A riding field machine has a raised step over each rear wheel, where a person stands in wet boots to load seedlings. The painted steel step needs a covering that grips.

- The step plate is flat, 696 mm long and 450 mm wide. Datum: the middle of its inner long edge.
- Its two outer corners are rounded to 75 mm.
- Two bolt heads, 15 mm over their corners, stand 20 mm out from the inner edge and 332 mm either side of the datum. They must stay free for a spanner.
- Keep at least 15 mm inside the plate's edges, so that no boot catches the covering.
- It is glued to the plate's painted top, and must not shift under a boot.
- It carries a person of 100 kg, and lives in sun, mud and water.
- The same piece must fit the left and right steps.
- 600 a year.

Grip in wet boots and years of sun point to EPDM sheet, 4 mm thick. It is cut flat with a die and needs no mould. EPDM takes glue poorly, so the underside is roughened and wiped clean, and the mat is laid in a contact adhesive made for EPDM.

The mat is 620 x 370 mm. Centred 243 mm from the plate's inner edge, it leaves 38 mm at the ends and 22 mm at the outer edge. Its inner edge passes 30 mm clear of the bolt heads. Corners of 35 mm radius stay inside the plate's 75 mm corners and leave no sharp tip to peel.

Fourteen slots, 10 mm wide and 314 mm long, lie across the mat at 40 mm pitch. Their edges stop a boot from sliding along the step, and water leaves the 30 mm lands between them. The slots are closed at their ends, so they have to be hosed out. A border of 28 mm along both long sides holds the strips together while the mat is laid.

The outline is symmetrical, so one piece fits both steps.

The model, in FreeCAD:

```python
"""Rear step mat. The origin is the middle of its underside, 243 mm out from the brief's datum; x runs along the step, z up."""

import FreeCAD as App
import Part
from FreeCAD import Vector

RUBBER_T = 4


def oblong(x0, x1, y0, y1, r, t):
    """A plate from z = 0 to t with its upright corners rounded."""
    box = Part.makeBox(x1 - x0, y1 - y0, t, Vector(x0, y0, 0))
    corners = [e for e in box.Edges if e.BoundBox.ZLength > t / 2]
    return box.makeFillet(r, corners)


def tread_mat(length, width):
    """A rubber mat with drain slots."""
    count = int((length - 50) // 40)
    slots = []
    for k in range(count):
        x = 40 * (k - (count - 1) / 2)
        slots.append(oblong(x - 5, x + 5, 28 - width / 2, width / 2 - 28, 4, RUBBER_T))
    mat = oblong(-length / 2, length / 2, -width / 2, width / 2, 35, RUBBER_T)
    return mat.cut(slots)


def make_rear_step_mat():
    return tread_mat(620, 370)


result = make_rear_step_mat()
Part.show(result)
```
